This body is the passive half of an 800 kg robot tool coupling and carries a tool below it; 300 are needed a year, for 5 to 80 °C. Measured down from the coupling face and out from the axis, it takes a locking ring (pilot 169.96, flange 189.5 × 15 with its upper side at 25, eight M5 screws on circle 180) that pulls upward with 60 kN. Two bushes, 42.08 × 19, sit 0.5 deep at (−135, 95) and (132, −92) and take 23 kN sideways. Two steel lug feet, 43 × 70 × 20, lie 0.2 deep at the ends x = ±167.5, centred on y = −104 and, turned half round, +104; each pulls up with 8 kN through three M10 screws and two 8 mm dowels. The tool has ten M16 threads on circle 250, two 12 mm dowels and a 190 spigot. Service modules use M6 rows 158.5 from the axis and ten M5/M6 holes per end. It may be 65 thick.

The robot has to lift this body with the tool, and it would weigh 32 kg in steel against 12 in aluminium. I mill it from 7075-T6 plate and hard anodise it, with the fits masked. It is 60 thick: the M16 heads sink 18 from the coupling face and still clamp 42 of metal.

The ring goes in from the tool side. The 190 recess stops 25 below the coupling face, where the bore narrows to 170, so the 60 kN pull presses the flange on that step at about 12 MPa and the M5 screws only keep the ring in place.

Each bush sits in a 42 seat, 19.5 deep, above a 31 hole that lets the pin through. The lug pockets are 20.2 deep, so the feet stay below the face and only the bodies touch. Their 10.2 mm corner radii suit a stout cutter. Ledges 11 thick carry the M6 rows without widening the whole plate.

The model, in CadQuery:

```python
"""Tool body."""

from math import cos, radians, sin
import cadquery as cq

THREAD = {4: (0.7, 3.3), 5: (0.8, 4.2), 6: (1, 5), 8: (1.25, 6.8), 10: (1.5, 8.5)}
RUN_OUT = 3  # pitches drilled beyond a thread
EDGE = 0.5
SIZE, WIDTH, THICK, CORNER = 335, 300, 60, 1.5
END = SIZE / 2
LEDGE_FROM, LEDGE_TO, LEDGE_CORNER = 19, 30, 9
LEDGE_ROW, LEDGE_GROUPS, LEDGE_PITCH, LEDGE_STEP, LEDGE_M, LEDGE_DOWEL = 158.5, 8, 40, 10, 6, 5
MODULE_Y, MODULE_DEEP = 95, 9  # module pattern on each end
MODULE_HOLES = {5: [(-47.5, 8), (47.5, 8), (47.5, 53), (0, 44.5), (0, 33.5), (-47.5, 53)],
                6: [(-38, 8), (38, 8), (0, 25), (0, 53)]}
FLANGE_HOLE, FLANGE_SINK, FLANGE_SINK_DEEP, FLANGE_DOWEL = 17.5, 26, 18, 12  # M16 cap screws, dowels H7
TOOL_CIRCLE, TOOL_ANGLES = 250, [*range(30, 151, 30), *range(210, 331, 30)]  # circle of ISO 9409-1-250, drilled for M16
DOWEL_ANGLES = (0, 180)  # ISO 9409-1: midway between two of the six screws
TOOL_RECESS = 190  # H7, centres the tool
ENDS = (1, -1)  # lug seats and module holes are repeated, turned half round the axis
PINS = [(-135, 95), (132, -92)]
BUSH_D = 42
BUSH_SUNK = 0.5
BUSH_L = 19
PIN_ROOM = 31
RING_MOUTH = 170
RING_SEAT = 25
RING_CIRCLE, RING_ANGLES, RING_M, RING_TAP = 180, range(0, 360, 45), 5, 12
LUG_X = -153.5
LUG_Y = -104
FOOT_L, FOOT_W, FOOT_H, FOOT_ROUND, FOOT_GAP = 43, 70, 20, 10, 0.2
FOOT_SUNK = 0.2
FOOT_SEAT = FOOT_H + FOOT_SUNK
LUG_SCREWS = [(-2.5, -23), (17, 0), (-2.5, 23)]
LUG_M = 10
LUG_DOWELS = [(17, -22), (17, 22)]
LUG_TAP = 19
DOWEL_DEEP = 14
DOWEL_SEAT = 7.98


def circle(d, angles):
    """Points of a bolt circle."""
    return [(d / 2 * cos(radians(a)), d / 2 * sin(radians(a))) for a in angles]


def at_ends(points):
    """The points, and the same points turned half round the axis."""
    return [(s * x, s * y) for s in ENDS for x, y in points]


def tap(body, seat, points, m, depth):
    pitch, core = THREAD[m]
    body = body.copyWorkplane(seat).pushPoints(points).hole(m, depth)
    return body.copyWorkplane(seat).pushPoints(points).hole(core, depth + RUN_OUT * pitch)


def plate(side):
    """What both bodies share. The coupling face is z = 0; side is 1 for the master, -1 for the tool half."""
    core = (
        cq.Workplane("XY")
        .rect(SIZE, WIDTH)
        .extrude(side * THICK)
        .edges("|Z")
        .chamfer(CORNER)
        .faces("|Z")
        .edges()
        .chamfer(EDGE)
    )
    ledges = (
        cq.Workplane("XY", origin=(0, 0, side * LEDGE_FROM))
        .rect(SIZE, SIZE)
        .extrude(side * (LEDGE_TO - LEDGE_FROM))
        .edges("|Z")
        .chamfer(LEDGE_CORNER)
        .rarray(LEDGE_PITCH, 2 * LEDGE_ROW, LEDGE_GROUPS, 2)
        .circle(LEDGE_DOWEL / 2)
        .cutThruAll()
        .rarray(2 * LEDGE_STEP, 2 * LEDGE_ROW, 2 * LEDGE_GROUPS, 2)
        .circle(LEDGE_M / 2)
        .cutThruAll()
    )
    body = core.union(ledges)
    for s in ENDS:
        end = cq.Workplane(cq.Plane(origin=(-s * END, s * MODULE_Y, 0), xDir=(0, -s, 0), normal=(-s, 0, 0)))
        for m, holes in MODULE_HOLES.items():
            body = tap(body, end, [(-y, side * z) for y, z in holes], m, MODULE_DEEP)
    return body


# the ring goes in from the tool side and pulls against the step
ring_room = (
    cq.Workplane("XZ")
    .polyline([
        (0, 0),
        (RING_MOUTH / 2 + EDGE, 0),
        (RING_MOUTH / 2, -EDGE),
        (RING_MOUTH / 2, -RING_SEAT + EDGE),
        (RING_MOUTH / 2 + EDGE, -RING_SEAT),
        (TOOL_RECESS / 2, -RING_SEAT),
        (TOOL_RECESS / 2, -THICK + EDGE),
        (TOOL_RECESS / 2 + EDGE, -THICK),
        (0, -THICK),
    ])
    .close()
    .revolve(360, (0, 0, 0), (0, 1, 0))
)
body = plate(-1).cut(ring_room)
ring_seat = cq.Workplane("YX", origin=(0, 0, -RING_SEAT))
body = tap(body, ring_seat, circle(RING_CIRCLE, RING_ANGLES), RING_M, RING_TAP)

# tool flange
top = cq.Workplane("XY")
body = (
    body.copyWorkplane(top)
    .pushPoints(circle(TOOL_CIRCLE, TOOL_ANGLES))
    .cboreHole(FLANGE_HOLE, FLANGE_SINK, FLANGE_SINK_DEEP)
)
body = body.copyWorkplane(top).pushPoints(circle(TOOL_CIRCLE, DOWEL_ANGLES)).hole(FLANGE_DOWEL)

# bush seats
body = body.copyWorkplane(top).pushPoints(PINS).cboreHole(PIN_ROOM, BUSH_D, BUSH_SUNK + BUSH_L)
body = (
    body.faces(">Z")
    .edges("%CIRCLE")
    .filter(lambda e: abs(e.radius() - BUSH_D / 2) < 0.01)
    .chamfer(EDGE)
)

# lug seats
pockets = (
    cq.Workplane("XY")
    .pushPoints(at_ends([(-END, LUG_Y)]))
    .rect(2 * (FOOT_L + FOOT_GAP), FOOT_W + 2 * FOOT_GAP)
    .extrude(-FOOT_SEAT)
    .edges("|Z")
    .fillet(FOOT_ROUND + FOOT_GAP)
)
body = body.cut(pockets)
foot_seat = cq.Workplane("XY", origin=(0, 0, -FOOT_SEAT))
body = tap(body, foot_seat, at_ends([(LUG_X + x, LUG_Y + y) for x, y in LUG_SCREWS]), LUG_M, LUG_TAP)
body = (
    body.copyWorkplane(foot_seat)
    .pushPoints(at_ends([(LUG_X + x, LUG_Y + y) for x, y in LUG_DOWELS]))
    .hole(DOWEL_SEAT, DOWEL_DEEP)
)

result = body
```
